- Holds the wooden front knob of a hand plane down on its iron body. Datum: top of the body's spigot, on the knob's axis.
- Below the datum: a blind hole tapped 7/32-20 (5.56 mm, pitch 1.27), 8 mm deep.
- Above: a nut with the same thread, 10 mm long, whose lower end sits 35.5 mm up. It needs some spare thread for tightening.
- Between them the knob has a 6.5 mm bore.
- Pull: 430 N when the hand pushes at the top of the knob.
- It goes in from above before the knob, and should stay put when the nut is slackened.
- Hidden in use; dry workshop. 20,000 a year.

A 430 N pull is little for steel: the thread's root is 4.0 mm across, or 12.6 mm², so the stress is 34 MPa. Plain cold-heading wire is enough.

The wire is 4.7 mm, close to the thread's pitch diameter, so the 5.56 mm thread is rolled up from it without turning. Both ends get 12 mm of thread. The length is 8 mm in the body, 35.5 mm to the nut and 7 mm inside it: 50.5 mm. That leaves 3 mm of the nut's thread for tightening.

A slot in the top end, 0.8 mm wide and 1.6 mm deep, lets a screwdriver drive the rod until it jams at the end of the body's thread. It then stays when the nut is undone. Zinc plating keeps off rust.

The part in OpenSCAD (millimetres):

```openscad
// Knob rod, upright. z = 0 is its lower end, 8 mm below the top of the body's spigot.

$fn = 96;

ROD_20 = [5.56, 1.27];
KNOB_SPIGOT = 17;
KNOB_TOP = 68.5;
NUT_L = 16;
ROD_D = 4.7;
ROD_GRIP = 8;
ROD_IN_NUT = 7;
ROD_THREAD = 12;
ROD_SLOT = [0.8, 1.6];
KNOB_ROD_L = KNOB_TOP - NUT_L + ROD_IN_NUT - KNOB_SPIGOT + ROD_GRIP;

length = KNOB_ROD_L;
eps = 0.01;

r = ROD_20[0] / 2;
end = [[0, 0], [r - 0.5, 0], [r, 0.5], [r, ROD_THREAD], [ROD_D / 2, ROD_THREAD]];

module rod() {
    rotate_extrude()
        polygon(concat(
            end,
            [for (i = [len(end) - 1 : -1 : 0]) [end[i][0], length - end[i][1]]]
        ));
}

module slot() {
    translate([-2 * r, -ROD_SLOT[0] / 2, length - ROD_SLOT[1]])
        cube([4 * r, ROD_SLOT[0], ROD_SLOT[1] + eps]);
}

difference() {
    rod();
    slot();
}
```
